- Joins a 50 mm² stranded cable, about 9.5 across the strands, to the contact of a right-angle power plug. 150 A continuous.
- Datum: the axis of the upright contact; distances run along the cable.
- Contact: a flat at 4, with a bore 8 across down to -3. A small hole vents that bore. The two pieces are silver-brazed.
- A plastic housing is then moulded round the joint. Its barrel ends at 45. The cable is crimped on afterwards, with a tool that needs 20 of free length behind the barrel.
- A sleeve slides over the crimp later. It is 17.9 wide inside and closed at 66.
- The fitter must be able to see that the strands are fully home.
- Yearly need: 4,000.

The cup is round all over and carries heavy current, so it is turned from copper ETP bar and silver-plated together with the contact.

A spigot 7.85 across enters the 8 bore and leaves 0.075 all round for the braze. It is 6.5 long, which keeps 0.5 free at the floor, and its shoulder sits on the flat, so the length sets itself.

Behind it a solid shank, 14 across, runs through the housing. The cable's bore starts exactly at the barrel's end, at 45, and goes to 65. That gives the crimp tool its full 20 and keeps the cup's end 1 short of the sleeve's.

The bore is 10 for strands of 9.5, with a bevelled mouth. The wall of 2 leaves 75 mm² of copper, so 2.0 A/mm². A cross hole of 3 lies 3 from the bore's floor. Strands seen there are home. It cuts the section to 63 mm², still only 2.4 A/mm².

CAD program (build123d, mm):

```python
"""Crimp cup. Spigot, shank, and the cable's barrel with a cross hole at its floor to see the strands."""

from build123d import *

CONTACT_FLAT = 4
CUP_D, CUP_BORE, CUP_DEPTH, CUP_END, CUP_PEEP = 14, 10, 20, 65, 3  # takes 50 mm2
CUP_TIP = -2.5
CUP_SPIGOT = 7.85
PEEP_Z = CUP_END - CUP_DEPTH + CUP_PEEP


def at_y(y):
    """Sketch plane in x and z; it extrudes toward -y."""
    return Plane.XZ.offset(-y)


def outline(plane, points):
    """A polygon; a third number rounds that corner."""
    with BuildSketch(plane) as sketch:
        Polygon(*[p[:2] for p in points], align=None)
        for point in points:
            if len(point) == 3:
                fillet(sketch.vertices().sort_by_distance(point[:2])[0], point[2])
    return sketch.sketch


def half_section(points):
    """Radii and heights of a round piece."""
    return outline(Plane.XZ, points)


def holes(plane, spots, d, reach=5):
    """Cuts round holes to both sides of the plane."""
    with BuildSketch(plane) as sketch:
        with Locations(*spots):
            Circle(d / 2)
    extrude(sketch.sketch, reach, both=True, mode=Mode.SUBTRACT)


def cup_blank():
    r, spigot = CUP_D / 2, CUP_SPIGOT / 2
    with BuildPart() as blank:
        revolve(half_section([(0, CUP_TIP), (spigot - 0.5, CUP_TIP), (spigot, CUP_TIP + 0.5), (spigot, CONTACT_FLAT), (r, CONTACT_FLAT), (r, CUP_END), (0, CUP_END)]), Axis.Z)
    return blank.part


bore, floor = CUP_BORE / 2, CUP_END - CUP_DEPTH
with BuildPart() as cup:
    add(cup_blank())
    revolve(half_section([(0, CUP_END), (bore + 0.5, CUP_END), (bore, CUP_END - 0.5), (bore, floor), (0, floor)]), Axis.Z, mode=Mode.SUBTRACT)
    holes(at_y(0), [(0, PEEP_Z)], CUP_PEEP, CUP_D)

result = cup.part
```
